The loose key of a wind-up robot has a flat bow for the fingers, and this stem joins it to the motor. The motor's arbor ends in a 2.4 mm square, 8 long with a 0.6 mm point, whose tip lies 0.9 mm inside the outer face of the body's side wall. The stem reaches it through a 5 mm hole. The bow is 0.8 mm steel: its foot is 4 wide, widens to 8 in 2.5 mm, and there the grip begins, 30 mm wide with round ends. That grip must turn clear of the robot's arm, whose outside is 10.1 mm beyond the wall. A hand may put 250 N mm on it in either direction. It is slipped on and off for years, and shows. 20,000 a year.

The stem is a 4 mm round, 20.5 long, which leaves 0.5 mm all round in the hole. Cold heading in C10C extrudes the square socket backward without drilling or broaching, and nickel plating gives the finish.

The socket is 2.55 across, 0.15 over the arbor's square, and 7 deep, with a 0.3 chamfer to find the point. Its walls are 0.7 mm at the flats and 0.36 at the corners.

A slot 0.8 wide and 4 deep takes the bow, which is welded in. The slot is deeper than the bow's 2.5 mm foot, so the torque enters where the bow is already wide.

The slot's floor is 16.5 from the mouth. The bow's grip then starts 16.5 − 7 − 0.9 + 2.5 = 11.1 mm outside the wall, 1 mm clear of the arm.

CAD program (build123d, mm):

```python
"""Key shank."""

from build123d import *

LEAD = 0.3  # chamfer at the socket's mouth
KEY_SQUARE = 2.4
KEY_SQUARE_R = 0.4
KEY_T = 0.8
KEY_D = 4
KEY_SHANK = 16.5
KEY_SOCKET, KEY_DEPTH = KEY_SQUARE + 0.15, 7
KEY_LAP = 4

with BuildPart() as shank:
    Cylinder(KEY_D / 2, KEY_SHANK + KEY_LAP, align=(Align.CENTER, Align.CENTER, Align.MIN))
    with BuildSketch():
        RectangleRounded(KEY_SOCKET, KEY_SOCKET, KEY_SQUARE_R)
    extrude(amount=KEY_DEPTH, mode=Mode.SUBTRACT)
    Cone(KEY_SOCKET / 2 + LEAD, KEY_SOCKET / 2 - LEAD, 2 * LEAD, align=(Align.CENTER, Align.CENTER, Align.MIN), mode=Mode.SUBTRACT)
    with BuildSketch(Plane.XY.offset(KEY_SHANK)):
        Rectangle(2 * KEY_D, KEY_T)
    extrude(amount=KEY_LAP, mode=Mode.SUBTRACT)

result = shank.part
```
